This body presses cloth into a mould and guides the needles that hold it. Datum: middle of its top face; x across, y through.

Two air cylinders, half-turn copies about the vertical, slope 20° down and outward. On the +x side, along that slope: two 2 mm needles lie on the line through the datum at y = 8 and -4.5 and slide 8.5 mm, ending 7.5 mm past the datum. The cylinder (28 wide, 24 high) seats 18 mm out, its axis 20 mm below the needles. It has a 14 mm spigot, 1.5 proud, and M3 screws reaching 6 mm in, at y = 8, 8 above the axis, and diagonally opposite.

A mould pin, 3 mm thick and 14 tall, enters at the datum. Below, a tongue 7.9 thick and 8.3 high has its shoulder 49 mm down, with M3 threads at x = ±10.5, 4.5 above the shoulder. Press: 100 N. Yearly: 192.

Everything here depends on sloping bores meeting one flat face, so the head is milled from 6061-T6, with each flank machined on a 20 degree angle plate. Hard anodising protects the bores from the steel needles.

The needle bores are 2.2 mm, and about 13 mm of each is fully enclosed. At 25 mm thick, the head leaves 3.4 mm outside the outermost bores. A 14 mm recess in each flank takes the cylinder's spigot, so cylinder and needles line up without adjustment. The ledge below stays 0.2 mm clear, so the seat alone locates the cylinder. The lower screw holes pass each other on opposite sides of the middle.

The pin hole is 4 mm, 16 mm deep, with a 1 mm lead-in. An 8 mm fork takes the tongue; screws through the front cheek only draw it tight against that cheek.

The flanks leave a waist 11.8 mm wide. With 100 N at the face's edge, 15 mm off centre, it sees 1500/580 = 2.6 MPa in bending.

The part in build123d (millimetres):

```python
"""Gripper head. The contact face is z = 0. The two flanks are the same after half a turn about z."""

from build123d import *

G18 = 9.73  # pipe thread G1/8, ISO 228
PITCH = {3: 0.5, 4: 0.7, 5: 0.8, 6: 1.0, 8: 1.25, G18: 0.907, 12: 1.5, 16: 1.0}
TAP_DRILL = {3: 2.5, 4: 3.3, 5: 4.2, 6: 5.0, 8: 6.8, G18: 8.8, 12: 10.5, 16: 15.0}
CLEAR = {3: 3.4, 4: 4.5, 5: 5.5, 8: 9.0}
LEAD_IN = 0.5
SLANT, NEEDLE_STROKE = 20, 8.5
HEAD_W, HEAD_T, HEAD_H, HEAD_EAR_R = 30, 25, 49, 4.5
FLANK = 18  # from the middle of the contact face to a cylinder's seat, along the needles
PIN_HOLE, PIN_HOLE_DEPTH, PIN_LEAD_IN = 4, 16, 1  # for the mould's fabric pin
FORK_W, FORK_DEPTH, EAR_X, EAR_Z = 8, 8.5, 10.5, 4.5
M3_SINK_D, M3_SINK = 6, 3.2
NEEDLE_Y = (8, -4.5)
NEEDLE_GUIDE = 2.2
BLOCK_L, BLOCK_H, BLOCK_DROP = 32, 24, 20  # the bore lies 20 under the needles
LEDGE_PLAY = 0.2
PLUG_FLANGE_D = 14
PLUG_PILOT = 1.5
PILOT_EDGE = 0.3
BLOCK_SCREWS = [(8, 8), (-8, -8)]
FLANK_THREAD = 7
Y = Vector(0, 1, 0)
Z = Vector(0, 0, 1)
ON_BASE = (Align.CENTER, Align.CENTER, Align.MIN)


def hole(at, way, d, depth):
    with Locations(Plane(at, z_dir=way)):
        Cylinder(d / 2, depth, align=ON_BASE, mode=Mode.SUBTRACT)


def tapped(at, way, size, depth, drilled=None):
    hole(at, way, size, depth)
    hole(at, way, TAP_DRILL[size], drilled or depth + 3 * PITCH[size])


def lead_in(at, way, d, size=LEAD_IN):
    with Locations(Plane(at, z_dir=way)):
        Cone(d / 2 + size, d / 2, size, align=ON_BASE, mode=Mode.SUBTRACT)


def head_outline():
    with BuildSketch() as outline:
        Rectangle(HEAD_W, HEAD_H, align=(Align.CENTER, Align.MAX))
        fillet(outline.vertices().group_by(Axis.Y)[0], HEAD_EAR_R)
    return outline.sketch


ledge = -BLOCK_DROP - BLOCK_H / 2 - LEDGE_PLAY
with BuildPart() as part:
    extrude(Plane.XZ * head_outline(), amount=HEAD_T / 2, both=True)
    with Locations((0, 0, -HEAD_H)):
        Box(HEAD_W, FORK_W, FORK_DEPTH, align=ON_BASE, mode=Mode.SUBTRACT)
    for turn in (0, 180):
        flank = Plane(Rot(0, 0, turn) * Rot(0, SLANT, 0))
        with Locations(flank.location * Pos(FLANK, 0, ledge)):
            Box(BLOCK_L, HEAD_T, -ledge, align=(Align.MIN, Align.CENTER, Align.MIN), mode=Mode.SUBTRACT)
        pilot = flank.from_local_coords((FLANK, 0, -BLOCK_DROP))
        hole(pilot, -flank.x_dir, PLUG_FLANGE_D, PLUG_PILOT)
        lead_in(pilot, -flank.x_dir, PLUG_FLANGE_D, PILOT_EDGE)
        for y, z in BLOCK_SCREWS:
            tapped(flank.from_local_coords((FLANK, y, z - BLOCK_DROP)), -flank.x_dir, 3, FLANK_THREAD)
        for y in NEEDLE_Y:
            hole(flank.from_local_coords((FLANK, y, 0)), -flank.x_dir, NEEDLE_GUIDE, FLANK + NEEDLE_STROKE)
    hole((0, 0, 0), -Z, PIN_HOLE, PIN_HOLE_DEPTH)
    lead_in((0, 0, 0), -Z, PIN_HOLE, PIN_LEAD_IN)
    for x in (-EAR_X, EAR_X):
        front = Vector(x, -HEAD_T / 2, EAR_Z - HEAD_H)
        hole(front, Y, M3_SINK_D, M3_SINK)
        hole(front, Y, CLEAR[3], HEAD_T / 2)

result = part.part
```
